- **What it does:** carries the lower pivot of a vending machine's narrow payment door.
- **Datum:** cabinet's front right corner on the floor; x inward from the side skin's outer face, y back, z up.
- **Pivot:** vertical axis at x = 15, y = 17 mm. The 12 mm pin has a 9.9 mm spigot, 3 mm long, to be welded in. The door's washer bears at z = 66.5.
- **Cabinet:** M6 threads in the frame at y = 78 and 104, z = 105, reached through the side skin. The skin's lower edge is at z = 71, its front at y = 36.
- **Keep clear of:** the caster's plate, from y = 135 back; its wheel, which swivels below z = 52.
- **Load:** door of 14 kg, 137 N down on the pivot.
- **Exposure:** visible, and within reach of vandals.
- **Quantity:** 200 a year.

The threads are in the cabinet's side and the pivot is under the door, so the bracket is an angle: a leaf outside the skin and a foot beneath the door. I cut it from 4 mm S235 and fold it once.

The foot's upper face lies at z = 66.5, where the washer bears. It spans y = 2 to 118, which brings it forward under the pivot and stops 17 mm short of the caster's plate. The leaf rises to z = 125 round the two bolts, which take M6 security screws in 6.6 mm holes.

The leaf begins at y = 38, so the load enters it near that front end, about 26 mm from the pivot. If only 30 mm of the fold carries it, the stress is 137 × 26 / (30 × 4²/6) = 45 MPa. That leaves room for someone leaning on the open door. A 10 mm hole takes the pin's spigot, which is plug welded from below before coating. The pin above the foot is masked for that: it has only 0.06 mm of play in the door's bush, less than a coat of paint takes up.

CAD program (CadQuery, mm):

```python
"""Right hinge bracket. Here x runs from the cabinet's front left corner, so the brief's x is 1000 less this one; y and z are the same."""

import cadquery as cq

CLEAR = {3: 3.4, 4: 4.5, 5: 5.5, 6: 6.6, 8: 9}  # ISO 273

WIDTH = 1000
FRONT_Y = 36
BASE_Z = 105
PIVOT_X, PIVOT_Y = 15, 17
HINGE_T, HINGE_FOOT_Z, HINGE_LEAF_Z, HINGE_BACK, HINGE_WIDE = 4, 66.5, 125, 118, 90
HINGE_BOLT_Y = (78, 104)

under = HINGE_FOOT_Z - HINGE_T
outside = WIDTH + HINGE_T
end = WIDTH - HINGE_WIDE
bend_x, bend_z = WIDTH - HINGE_T, HINGE_FOOT_Z + HINGE_T  # centre of the bend

# Folded sheet: the leaf and the foot
bracket = (
    cq.Workplane("XZ", origin=(0, FRONT_Y + 2, 0))
    .moveTo(outside, HINGE_LEAF_Z)
    .lineTo(outside, bend_z)
    .tangentArcPoint((bend_x, under), relative=False)
    .lineTo(end, under)
    .lineTo(end, HINGE_FOOT_Z)
    .lineTo(bend_x, HINGE_FOOT_Z)
    .tangentArcPoint((WIDTH, bend_z), relative=False)
    .lineTo(WIDTH, HINGE_LEAF_Z)
    .close()
    .extrude(-(HINGE_BACK - FRONT_Y - 2))
)

toe = (
    cq.Workplane("XY", origin=(end, 2, under))
    .box(bend_x - end, FRONT_Y, HINGE_T, centered=False)
    .edges("|Z and <Y")
    .fillet(5)
)

result = (
    bracket.union(toe)
    .copyWorkplane(cq.Workplane("XY", origin=(0, 0, under)))
    .pushPoints([(WIDTH - PIVOT_X, PIVOT_Y)])
    .circle(10 / 2)
    .cutThruAll()
    .copyWorkplane(cq.Workplane("YZ", origin=(WIDTH, 0, 0)))
    .pushPoints([(y, BASE_Z) for y in HINGE_BOLT_Y])
    .circle(CLEAR[6] / 2)
    .cutThruAll()
)
```
